Each wing of our drone slides onto the body along two tubes. Something has to keep it there in flight, click when it is home and release when the operator pulls hard, with no tool and no loose piece.

The part sits in the wing's top face, bonded into a recess 22 mm wide. With s outboard from the joint and z up, the recess runs from the joint to s 11.4, with its floor at z 14 and its two outer corners rounded at 7.7 mm. The wing's skin rises from z 20.9 at the recess's front edge to z 22.5 at its rear edge. Opposite, the body's plate has a tunnel 6.3 mm wide and 10 mm deep, centred on the recess. Its floor is at z 13 and its roof at z 15.7 at the inner end, where there is an edge to hook behind.

A wing weighs about 0.2 kg and sees 4 g sideways, so 8 N. Rain and grit get in. Two per aircraft, 3,000 a year.

A springy tongue does all three jobs, and nylon bends often without cracking, so cap and tongue are one PA6 moulding. Its top slopes with the wing's skin, so there is a left and a right one, 1,500 of each a year. The model is the right one, and the left is its mirror image.

The tongue is 6 x 1.6 mm and 14 mm long. Its 0.8 mm barb stands 0.7 mm above the tunnel's roof once through. To pass, the tongue bends by that 0.7 mm over some 9 mm, a strain of about 2 %. But the bend pulls open the corner where the tongue's top meets the cap. A sharp corner would about double the strain there, to 4 %, which can crack the tongue after many flights and let a wing go. So this corner has a radius of 0.5 mm, which still clears the tunnel's mouth. With it the strain rises by only some 40 %, to just under 3 %, which nylon takes again and again once it has drawn moisture from the air.

The barb's front rises at 27 degrees, for an easy push. Its back slopes at 58 degrees, so it holds well but still slips out. I estimate 25 N to pull it free, to be tested, against the 8 N needed.

A heel under the tongue's root, 1 mm deep, rests on the tunnel's floor. It takes up play between wing and plate, which would otherwise come off the barb's 0.7 mm. The cap fills the recess and is hollow underneath, with 1.5 mm walls. Its top follows the skin from z 20.9 at the front to z 22.5 at the rear, and the hollow's roof slopes with it, to keep the 1.5 mm wall. A flat top at z 22.4 would fit either wing, but its front edge would stand 1.5 mm proud.

The model, in CadQuery:

```python
"""Right wing clip; the left one is its mirror image. x runs aft along the chord from the recess's middle, y is s, and z = 0 is the recess's floor, z 14 in the brief."""

import math
import cadquery as cq

DRAFT = 1
WALL = 1.5
GAP = 0.3  # between the cap and the joint
CLIP_CAP = (22, 11)
CLIP_TOP = (20.9, 22.5)  # the skin at the recess's front and rear edge
CLIP_Z = 14
TONGUE, BARB, HEEL, TUNNEL = (6, 1.6, 14), 0.8, 1, 10
ROOT_RADIUS = 0.5  # between the tongue's top and the cap, where the bend pulls


def slope(degrees):
    return math.tan(math.radians(degrees))


def rounded(z, grow=0.0):
    """The cap's outline at height z, moved outward by grow."""
    x = CLIP_CAP[0] / 2 + grow
    y0, y1 = GAP - grow, CLIP_CAP[1] + GAP + grow
    r0, r1 = (max(r + grow, 0.2) for r in (0.8, CLIP_CAP[1] * 0.7))
    return (
        cq.Workplane("XY", origin=(0, 0, z))
        .moveTo(-x + r0, y0)
        .lineTo(x - r0, y0)
        .tangentArcPoint((r0, r0))
        .lineTo(x, y1 - r1)
        .tangentArcPoint((-r1, r1))
        .lineTo(-x + r1, y1)
        .tangentArcPoint((-r1, -r1))
        .lineTo(-x, y0 + r0)
        .tangentArcPoint((r0, -r0))
        .close()
        .val()
    )


def prism(z, reach, grow=0.0):
    """From the cap's outline at z up to the height reach, narrowing by DRAFT degrees."""
    wires = [rounded(h, grow - (h - z) * slope(DRAFT)) for h in (z, reach)]
    return cq.Workplane(obj=cq.Solid.makeLoft(wires, True))


def under_skin(drop=0.0):
    """All that lies under the wing's skin, lowered by drop."""
    front, rear = (top - CLIP_Z - drop for top in CLIP_TOP)
    reach, step = CLIP_CAP[0], (rear - front) / 2  # half a cap's length past either edge
    corners = [(-reach, front - step), (reach, rear + step), (reach, -5), (-reach, -5)]
    return cq.Workplane("XZ", origin=(0, -5, 0)).polyline(corners).close().extrude(-25)


width, thick, length = TONGUE
root = GAP + 0.05  # the root's radius ends just inside the cap's drafted face

cap = prism(0, 10).intersect(under_skin())
cap = cap.cut(prism(-1, 10, grow=-WALL).intersect(under_skin(WALL)))

# tongue and barb; the heel bears on the tunnel's floor and keeps the barb up
tongue = (
    cq.Workplane("YZ")
    .moveTo(-TUNNEL, thick)
    .lineTo(root - ROOT_RADIUS, thick)
    .tangentArcPoint((ROOT_RADIUS, ROOT_RADIUS))
    .lineTo(1, thick + ROOT_RADIUS)
    .lineTo(1, 0)
    .lineTo(0, 0)
    .lineTo(-0.2, -HEEL)
    .lineTo(-1.2, -HEEL)
    .lineTo(-2.6, 0)
    .lineTo(-length, 0)
    .lineTo(-length, thick - 0.6)
    .lineTo(-TUNNEL - 1.2, thick + BARB)
    .lineTo(-TUNNEL - 0.5, thick + BARB)
    .close()
    .extrude(width / 2, both=True)
)

result = cap.union(tongue)
```
